- Covers a mower's spinning blades from above and the sides, and moves up and down with them.
- Datum: underside of the motor cup, z 0; the disc's axis.
- Cup: three holes for 3.5 screws at radius 30, at 90°, 210° and 330°. Four motor screw heads hang 2.4 down, out to radius 20.8.
- Bellows: a rubber foot 1.5 thick, from radius 35.5 outward, is to be clamped under the cup at 1.3.
- Blades: tips at radius 80, underside z -18, 3,500 rpm. The disc below reaches up to z -9.8 at radius 59.
- Room: walls 86 behind, 87.9 ahead and 100.9 to each side; ceiling z 5 at the highest setting, where two guide-rod bosses, 13 across and 66 to each side of the axis, hang down to z -0.5. The lawn is at z -38 at the lowest.
- Shell screws: two are driven from below after the shield is on, 89 to each side of the axis and 67 behind it. Their heads are 8 across.
- A foot or hand from the side must meet the shield before the blades at every height; grass must still enter from the front.
- Thrown stones, wet clippings; 30,000 a year.

The shield is a shallow moulded bell, because grass has to enter below a round rim while the sides stay closed. The rim has a radius of 85, 1 mm less than the wall behind allows. It ends 4 mm above the blades' underside, so grass up to 4 mm longer than the cut reaches them upright. The rim pushes longer grass over first; how evenly that is cut has to be tested.

On each side a flat cheek, 2.5 thick and 166 long at its root, goes on down to z -24, 6 mm below the blades. Its inner face passes the tips by 4.5 mm. It runs along the direction of travel, so below the rim only its front edge and the cross wall at its step meet grass, outside the cut. The flat web that joins it to the rim pushes long grass over, as the rim does. At the lowest setting it still clears the lawn by 14 mm.

The blades sweep 160, and at their underside the cheeks, whose ends slope, are still 161 long. With 120 at the root they would be 115 long there, and 22 mm at each end would be open from the side under the rim, where a finger or toe could reach the blades. The webs are as long as the cheeks, which leaves 3 mm to the wall behind. They start 30 to each side of the axis, where they stand out 3.5 mm from the rim; nearer the middle they would run out to a thin edge. From 60 behind the axis to their rear ends, cheeks and webs stand 4 mm further in, with a cross wall as deep as the cheek at the step, or they would block the two shell screws. Their outer edge there is at 83, 2 mm clear of the screws' heads, and the cheek's inner face at 80.5, still outside the cut.

The webs push long grass over sooner than the rim alone would: at 60 to each side of the axis, 30 mm ahead of the blades instead of 7. The cut has to be tested with them on.

The middle is open to radius 22, which clears the motor's screw heads. A raised ring from there to radius 34.5 seats on the cup. Outside it the face drops by 1.3 mm and clamps the rubber foot, so three screws hold both parts. At the highest setting the lowered face stays 0.8 mm under the guide rods' bosses.

PP-GF30 is stiff enough for the small gaps and takes up no water. Its resistance to thrown stones has to be tested.

The part in FreeCAD (millimetres):

```python
"""Blade shield. z from the cup's underside.."""

import math
import FreeCAD as App
import Part
from FreeCAD import Vector

DRAFT = 0.6
THIN = 2.5
CLEAR = {2: 2.4, 2.2: 2.6, 2.9: 3.3, 3: 3.4, 3.5: 3.9, 4: 4.5, 4.2: 4.6}
COVE = 1.2
CUP_Z = 18
SHIELD_R = 85
SHIELD_H = 14
SHIELD_PCD = 60
BELLOWS_GAP = 1.3
CHEEK_X, CHEEK_Y, CHEEK_DROP = 87, 83, 6  # the shield's cheeks reach so far below the blades
CHEEK_STEP_Y, CHEEK_STEP, WEB_X = -60, 4, 30  # behind the first, cheeks and webs stand further in by the second, clear of two shell screws; the webs start at the third


def slope(degrees):
    return math.tan(math.radians(degrees))


def polar(radius, degrees):
    return radius * math.cos(math.radians(degrees)), radius * math.sin(math.radians(degrees))


def outline(points):
    """A closed polygon."""
    return Part.makePolygon([*points, points[0]])


def mirrored(half):
    """The corners of a symmetric outline, from those of its right half."""
    return [*half, *((-u, v) for u, v in half[::-1] if u)]


def inset(points, distance):
    """The corners of a square-cornered, counterclockwise outline, moved inward."""
    moved = []
    for i, point in enumerate(points):
        before = (point - points[i - 1]).normalize()
        after = (points(i + 1) if callable(points) else points[(i + 1) % len(points)]) - point
        moved.append(point + Vector(0, 0, 1).cross(before + after.normalize()) * distance)
    return moved


def prism(corners, start, end):
    """The square-cornered outline at start, drawn along z to end and narrowing by the draft."""
    points = [Vector(u, v, start) for u, v in corners]
    tip = [p + Vector(0, 0, end - start) for p in inset(points, abs(end - start) * slope(DRAFT))]
    return Part.makeLoft([outline(points), outline(tip)], True, True)


def block(u0, u1, v0, v1, start, end):
    """A box that narrows by the draft from start up to end."""
    d = (end - start) * slope(DRAFT)
    wedge = Part.makeWedge(u0, start, -v1, -v1 + d, u0 + d, u1, end, -v0, -v0 - d, u1 - d)
    return wedge.rotated(Vector(0, 0, 0), Vector(1, 0, 0), 90)


def both(solid):
    """The solid and its mirror image on the other side of the mower."""
    return [solid, solid.mirror(Vector(0, 0, 0), Vector(1, 0, 0))]


def circles_at(part, *points):
    """The round edges about the z axis through the (radius, z) points."""
    return [e for e in part.Edges if isinstance(e.Curve, Part.Circle)
            and any(abs(e.Curve.Radius - r) < 0.01 and abs(e.Curve.Center.z - z) < 0.01 for r, z in points)]


def shield_screws():
    return [polar(SHIELD_PCD / 2, 90 + 120 * k) for k in range(3)]


seat, low = SHIELD_PCD / 2 + 4.5, -BELLOWS_GAP
profile = [(22, 0), (seat, 0), (seat + 0.5, low), (SHIELD_R - 8, low), (SHIELD_R - 0.3, low - 6), (SHIELD_R, -SHIELD_H), (SHIELD_R - THIN, -SHIELD_H),
           (SHIELD_R - 2.8, low - 7.3), (SHIELD_R - 9, low - THIN), (22, low - THIN)]
shield = Part.Face(outline([Vector(0, r, z) for r, z in profile])).revolve(Vector(0, 0, 0), Vector(0, 0, 1), 360)
shield = shield.makeFillet(COVE, circles_at(shield, (SHIELD_R - 2.8, low - 7.3), (SHIELD_R - 9, low - THIN)))
shield = shield.makeFillet(COVE + THIN, circles_at(shield, (SHIELD_R - 0.3, low - 6), (SHIELD_R - 8, low)))

# a flat web at the rim's foot carries a cheek on each side, which runs along the cut and reaches below the blades
rear = CHEEK_X - CHEEK_STEP
web = block(WEB_X, rear, -CHEEK_Y, CHEEK_Y, -SHIELD_H, THIN - SHIELD_H).fuse(
    block(rear - THIN, CHEEK_X, CHEEK_STEP_Y, CHEEK_Y, -SHIELD_H, THIN - SHIELD_H)).removeSplitter()
web = web.cut(Part.makeCylinder(SHIELD_R - THIN / 2, SHIELD_H, Vector(0, 0, -SHIELD_H)))
shield = shield.fuse(both(web)).removeSplitter()

foot = -CUP_Z - CHEEK_DROP
side_view = Part.Face(outline([Vector(0, y, z) for y, z in mirrored([(CHEEK_Y, -SHIELD_H), (CHEEK_Y - 6, foot)])])).extrude(Vector(CHEEK_X + 1, 0, 0))
# the cheek's plan, with the cross wall at its step
cheek = [(rear - THIN, -CHEEK_Y), (rear, -CHEEK_Y), (rear, CHEEK_STEP_Y), (CHEEK_X, CHEEK_STEP_Y), (CHEEK_X, CHEEK_Y),
         (CHEEK_X - THIN, CHEEK_Y), (CHEEK_X - THIN, CHEEK_STEP_Y + THIN), (rear - THIN, CHEEK_STEP_Y + THIN)]
shield = shield.fuse(both(prism(cheek, -SHIELD_H, foot).common(side_view))).removeSplitter()

# the long inside corners: rim to web, and web to cheek
rim_corners = [e for e in shield.Edges if isinstance(e.Curve, Part.Circle) and abs(e.CenterOfMass.z - (THIN - SHIELD_H)) < 0.01]
cheek_corners = [e for e in shield.Edges if abs(e.CenterOfMass.z + SHIELD_H) < 0.01
                 and abs(abs(e.CenterOfMass.x) - (CHEEK_X - THIN)) < 0.01]
shield = shield.makeFillet(COVE, rim_corners + cheek_corners)

for x, y in shield_screws():
    shield = shield.cut(Part.makeCylinder(CLEAR[3.5] / 2, SHIELD_H + 1, Vector(x, y, -SHIELD_H)))

result = shield
Part.show(result)
```
